The part carries a drone's battery on top and its camera rails underneath. Datum: the middle of its four supports; x forward.

- It hangs from four posts whose feet measure 12.5 x 4.5 mm, centred at x ±58.5, y ±43.75. Each has two M2.5 threads, 3.9 mm either side of its centre along x.
- Four rail hangers go below, with M2 threads at x ±58.5, y ±22.5 and ±37.5. Their screws come from above.
- The battery weighs 1.6 kg and measures 170 x 75 x 65 mm. It must lie flat, and is held by two straps 20 mm wide.
- The rails bring another 20 N.
- The battery is slid fore and aft to balance the machine.
- Low mass; it must not conduct if the battery's wrap is torn.
- 300 a year.

A torn battery wrap rules out bare metal or carbon under it. Phenolic laminate insulates and is light, so I rout the tray from 1.5 mm sheet. Under the battery it should sag about 0.6 mm, still to be tested.

The tray is 178 mm long, enough for the battery. It is 99 mm wide only where it reaches the posts, and 71 mm elsewhere, which saves material. The outline's corners have 5 mm radii.

The M2 holes are countersunk from above, 1 mm deep in the 1.5 mm sheet. No head stands up, and the battery lies flat and slides. But the heads are bare steel under the battery, and each hanger joins its two, so a torn wrap could short across them. So once the hangers are on, I cover each pair with a strip of polyimide tape 10 mm wide and under 0.1 mm thick, to be renewed when it wears.

The two straps go round the tray's edges, where it is 71 mm wide between the posts: about 60 mm of straight edge there takes both, 2 x 20 = 40 mm. They have no slots. The battery reaches 75 / 2 = 37.5 mm from the centre line, so straps through slots at 28.7 mm, say, would run under its outer 8.8 mm and lift it off the tray. There are four diagonal slots, a centre hole and four spare screw holes.

CAD program (CadQuery, mm):

```python
"""Battery tray."""

import cadquery as cq

SHEET = 1.5
M25_CLEAR = 2.7
M2_CLEAR = 2.5
M2_SINK_D = 4.5
BAY_W = 83
TRAY_POST_X = 58.5
TRAY_POST_T = 4.5
TRAY_POST_SCREW = 3.9
TRAY_POST_Y = (BAY_W + TRAY_POST_T) / 2
TRAY_FRONT, TRAY_BACK, TRAY_WIDE, TRAY_WAIST, TRAY_LOBE, TRAY_RAMP, TRAY_FILLET = 77, -101, 49.5, 35.5, 12.5, 13.5, 5
TRAY_SLOT_W = 2.6
TRAY_HOLE_D, TRAY_CROSS_R = 10, (12, 27)
TRAY_SPARE_HOLES = ((42, 17), (71.5, 22.5))
RAIL_Y = 30
HANGER_SCREW = 7.5


def mirrored(*points):
    return [(x, side * y) for x, y in points for side in (1, -1)]


POSTS = mirrored((TRAY_POST_X, TRAY_POST_Y), (-TRAY_POST_X, TRAY_POST_Y))
POST_SCREWS = [(x + side * TRAY_POST_SCREW, y) for x, y in POSTS for side in (1, -1)]
HANGERS = mirrored((TRAY_POST_X, RAIL_Y), (-TRAY_POST_X, RAIL_Y))
HANGER_SCREWS = [(x, y + side * HANGER_SCREW) for x, y in HANGERS for side in (1, -1)]

# The battery's two straps go round the waist between the posts
inner, outer = TRAY_POST_X - TRAY_LOBE, TRAY_POST_X + TRAY_LOBE
edge = [(TRAY_FRONT, TRAY_WIDE), (inner, TRAY_WIDE), (inner - TRAY_RAMP, TRAY_WAIST), (TRAY_RAMP - inner, TRAY_WAIST),
        (-inner, TRAY_WIDE), (-outer, TRAY_WIDE), (-outer - TRAY_RAMP, TRAY_WAIST), (TRAY_BACK, TRAY_WAIST)]
tray = (
    cq.Workplane("XY")
    .polyline(edge + [(x, -y) for x, y in reversed(edge)])
    .close()
    .extrude(SHEET)
    .edges("|Z")
    .fillet(TRAY_FILLET)
)
tray = (
    tray.faces(">Z")
    .workplane(origin=(0, 0, SHEET))
    .hole(TRAY_HOLE_D)
    .polarArray(sum(TRAY_CROSS_R) / 2, 45, 360, 4)
    .slot2D(TRAY_CROSS_R[1] - TRAY_CROSS_R[0] + TRAY_SLOT_W, TRAY_SLOT_W)
    .cutThruAll()
    .pushPoints(POST_SCREWS + mirrored(*TRAY_SPARE_HOLES))
    .hole(M25_CLEAR)
    .pushPoints(HANGER_SCREWS)
    .cskHole(M2_CLEAR, M2_SINK_D, 90)  # the battery lies flat on the tray; polyimide tape covers each pair of heads
)

result = tray
```
